Four of these per rig, 80 a year, hold the ends of two guide rods on which a cart runs.

The rod is hardened steel, 12 mm h6, with its axis 18 mm above a flat beam. The beam takes M5 screws 15 mm either side of the rod's axis. The rod must be held without play, yet come out for service.

A drive belt runs parallel to the rod. Its nearest face is 15.6 mm from the rod's axis, and it occupies heights from 15.5 to 24.5 mm above the beam. Keys can reach the support only from above and from the side away from the belt.

At the end of travel the cart's buffer presses on the support's face through a ring round the rod, 18 mm across, with up to 600 N along the rod. Dry room.

A slit clamp holds the ground rod without play and lets it go again. It is milled from 6061-T6, with a reamed 12 mm bore; a 1.5 mm slit runs from the bore up through the top. An M4 screw from the side away from the belt closes it. The screw sits 11 mm above the rod's axis, which leaves 2.75 mm of metal between its hole and the bore, and its head is sunk.

The tower is 20 mm wide: enough to back the 18 mm ring, and 5.6 mm clear of the belt. The foot spreads to 42 mm for the two M5 screws, and at 6 mm high it passes under the belt, which at the front rod has to come off before a key reaches the inner screw.

Thickness along the rod is 14 mm. A 600 N hit at 18 mm height tips the support about its edge, 7 mm from the screws: 600 × 18 / 7 = 1.5 kN, shared by two M5. Small chamfers lead the rod in.

The model, in CadQuery:

```python
"""Rod support. A slit tower, drawn shut on the rod by a screw from -y."""

import cadquery as cq

SLOT_PITCH = 30
INNER_SLOT = SLOT_PITCH / 2
ROD_D = 12
ROD_Z = 18
SUPPORT_T, SUPPORT_W, SUPPORT_FOOT, TOWER_W, TOWER_H, SLIT_W, PINCH_Z, PINCH_SEAT, PINCH_HEAD_D = 14, 42, 6, 20, 35, 1.5, 29, 5.5, 7.5
LEAD_IN = 0.5
CLEARANCE = {3: 3.4, 4: 4.5, 5: 5.5, 6: 6.6}
SIDES = (-1, 1)


def lead_in(d, mouth, inward):
    """What a chamfer takes from the mouth of a bore that goes inward."""
    return cq.Solid.makeCone(
        d / 2 + LEAD_IN, d / 2 - LEAD_IN, 2 * LEAD_IN, cq.Vector(*mouth), cq.Vector(*inward)
    )


upright = (True, True, False)

support = (
    cq.Workplane("XY")
    .box(SUPPORT_T, SUPPORT_W, SUPPORT_FOOT, centered=upright)
    .union(cq.Workplane("XY").box(SUPPORT_T, TOWER_W, TOWER_H, centered=upright))
    .cut(cq.Workplane("YZ").center(0, ROD_Z).circle(ROD_D / 2).extrude(SUPPORT_T, both=True))
    .cut(
        cq.Workplane("XY", origin=(0, 0, ROD_Z))
        .box(2 * SUPPORT_T, SLIT_W, TOWER_H, centered=upright)
    )
)

for s in SIDES:
    support = support.cut(
        cq.Workplane(obj=lead_in(ROD_D, (s * SUPPORT_T / 2, 0, ROD_Z), (-s, 0, 0)))
    )

support = (
    support
    .copyWorkplane(cq.Workplane("XY", origin=(0, 0, SUPPORT_FOOT)))
    .pushPoints([(0, s * INNER_SLOT) for s in SIDES])
    .hole(CLEARANCE[5], SUPPORT_FOOT)
    .copyWorkplane(cq.Workplane("XZ", origin=(0, -TOWER_W / 2, 0)))
    .pushPoints([(0, PINCH_Z)])
    .cboreHole(CLEARANCE[4], PINCH_HEAD_D, TOWER_W / 2 - PINCH_SEAT, TOWER_W / 2)
    .copyWorkplane(cq.Workplane("XZ", origin=(0, -TOWER_W / 2, 0)))
    .pushPoints([(0, PINCH_Z)])
    .hole(4, TOWER_W)
)

result = support
```
